In a biscuit joiner the spindle passes down through a slot in the base's deck and travels 22 mm along it. Chips must not come up through the slot. Measured from the spindle's axis and up from the deck:

- The slot is 21 mm wide. It ends 32.5 mm ahead and 10.5 mm behind at rest, and 10.5 mm ahead and 32.5 mm behind at full plunge.
- At full plunge the tool's front face is 32 mm ahead; nothing may stick out.
- The bearing housing travels with the spindle 1.5 mm above the deck. Its underside has a round recess, 25.7 mm across at the mouth and 3 mm deep. Ribs lie 1.7 mm up; the middle one is 2.3 mm thick and runs to 31 mm behind.
- A spinning hub, 19 mm across, passes through.
- Fixed blocks stand on the deck from 19.8 mm each side.
- Dry running in dust; 40,000 a year.

A flat plate that travels with the spindle can cover the slot within 1.5 mm of height. It is moulded in PA6, which slides dry on the deck, and is 1.2 mm thick, so 0.3 mm of play is left under the housing.

The plate is 32 mm wide and overlaps the slot by 5.5 mm each side, well inside the fixed blocks. It reaches 34 mm behind the axis and 31.5 mm ahead. The front face sets the latter, so at rest a crescent 1 mm deep stays open at the slot's front end.

No screws are needed. A 25.4 mm ring enters the housing's recess and carries the plate along, and two fingers 2.8 mm apart straddle the middle rib and stop it turning. The 22.6 mm hole clears the spinning hub by 1.8 mm.

CAD program (FreeCAD, mm):

```python
"""Shutter. Slides on the deck under the carriage and closes the spindle's slot. Its ring sits in the bearing boss, and its fork on the middle rib."""

import math

import FreeCAD as App
import Part
from FreeCAD import Vector

MOULD_DRAFT = 1
NOSE_X = -26.5
KEEL_REACH = (NOSE_X + 1, 31)
SHUTTER_REACH = (-31.5, 34)
SHUTTER_HALF = 16
SHUTTER_T = 1.2
BEARINGS = {"6201": (12, 18.4, 32, 10), "608": (8, 12.5, 22, 7), "607": (7, 10.8, 19, 6)}  # bore, inner ring, outside, width

ring = BEARINGS["6201"][2] - 6.6
draft = math.tan(math.radians(MOULD_DRAFT))

plate = Part.makeBox(
    SHUTTER_REACH[1] - SHUTTER_REACH[0],
    2 * SHUTTER_HALF,
    SHUTTER_T,
    Vector(SHUTTER_REACH[0], -SHUTTER_HALF, 0),
)
uprights = [e for e in plate.Edges if abs(e.tangentAt(e.FirstParameter).z) > 0.9]
plate = plate.makeFillet(3, uprights)
boss = Part.makeCone(ring / 2, ring / 2 - 2.3 * draft, 2.3, Vector(0, 0, SHUTTER_T))
shutter = plate.fuse(boss)

for side in (-1, 1):
    x = (KEEL_REACH[1] - 22) / 2
    y = (2.6 - 1.4) / 2
    inset = 2.8 * draft
    # a wedge narrows along its own Y, so it is stood up afterwards
    prong = Part.makeWedge(-x, 0, -y, -y + inset, -x + inset, x, 2.8, y, y - inset, x - inset)
    prong.rotate(Vector(0, 0, 0), Vector(1, 0, 0), 90)
    prong.translate(Vector((22 + KEEL_REACH[1]) / 2, side * (1.4 + 2.6) / 2, SHUTTER_T))
    shutter = shutter.fuse(prong)

bore = Part.makeCylinder(ring / 2 - 1.4, 10, Vector(0, 0, -5))
result = shutter.cut(bore).removeSplitter()
Part.show(result)
```
